- Houses the two bushes of a wiper spindle and stands in a pressed steel plate, joined to it for good.
- Heights in mm from the lower bush's flange seat.
- Plate: 4 thick, hole 25.3; its upper face carries this piece at 60.
- Bushes: 20 mm press fit, 14 deep, 25 mm flanges; the flange seats are 90.5 apart. Both must be in line.
- A rain cap slips over the top and rests on the upper end. Its bore is 32.7 at height 75, where an O-ring of 29 x 2 must seal. Three bumps reach in to 31.6 diameter, with their upper edges at 84.3, and must catch.
- Load: 2.4 kN sideways on the lower bush, at height 6.
- Rain and salt.
- 60,000 a year.

Below the plate this is a cantilever. 2.4 kN acts 50 mm under the plate and bends the tube with 120 Nm. At 25 mm outside and 20 mm inside that is 132 MPa, well under the 355 of S355, a steel that also welds readily.

It is turned from tube. Above the plate the diameter grows to 32 mm, and the step is the shoulder that sets its height. Welding pulls the bore out of true, so both bush seats are reamed in one pass afterwards. Chamfers of 0.5 mm lead the bushes in.

Two grooves, each 3 mm wide, serve the cap. The O-ring's has a 29.5 mm floor, which squeezes the cord by about 19%. The other, 31 mm in diameter and centred at 83, catches the bumps just under its upper edge. Zinc flake covers the outside; the bush seats are masked.

CAD program (CadQuery, mm):

```python
"""Sleeve. The lower bush's flange seat is at z = 2, so each z here is 2 more than the height in the brief."""

import cadquery as cq

SLEEVE_D, SHOULDER_Z = 32, 62
SPIGOT_D, SLEEVE_BORE, SLEEVE_TOP, CHAMFER = 25, 20, 92.5, 0.5
BUSH_FLANGE = 2
RING_Z = 77
RING_GROOVE_D = 29.5
GROOVE_Z, GROOVE_D, GROOVE_W = 85, 31, 3  # for the cap's snap


def revolved(profile):
    """A half section of (radius, z), turned about z."""
    return cq.Workplane("XZ").polyline(profile).close().revolve(360, (0, 0, 0), (0, 1, 0))


def ring(outside, bore, height):
    return cq.Workplane("XY").circle(outside / 2).circle(bore / 2).extrude(height)


bore, spigot, r = SLEEVE_BORE / 2, SPIGOT_D / 2, SLEEVE_D / 2
sleeve = revolved([(bore, BUSH_FLANGE + CHAMFER), (bore + CHAMFER, BUSH_FLANGE), (spigot - CHAMFER, BUSH_FLANGE), (spigot, BUSH_FLANGE + CHAMFER),
                   (spigot, SHOULDER_Z), (r, SHOULDER_Z), (r, SLEEVE_TOP - 1), (r - 1, SLEEVE_TOP), (bore + CHAMFER, SLEEVE_TOP), (bore, SLEEVE_TOP - CHAMFER)])
for z, groove in ((RING_Z, RING_GROOVE_D), (GROOVE_Z, GROOVE_D)):
    sleeve = sleeve.cut(ring(SLEEVE_D, groove, GROOVE_W).translate((0, 0, z - GROOVE_W / 2)))

result = sleeve
```
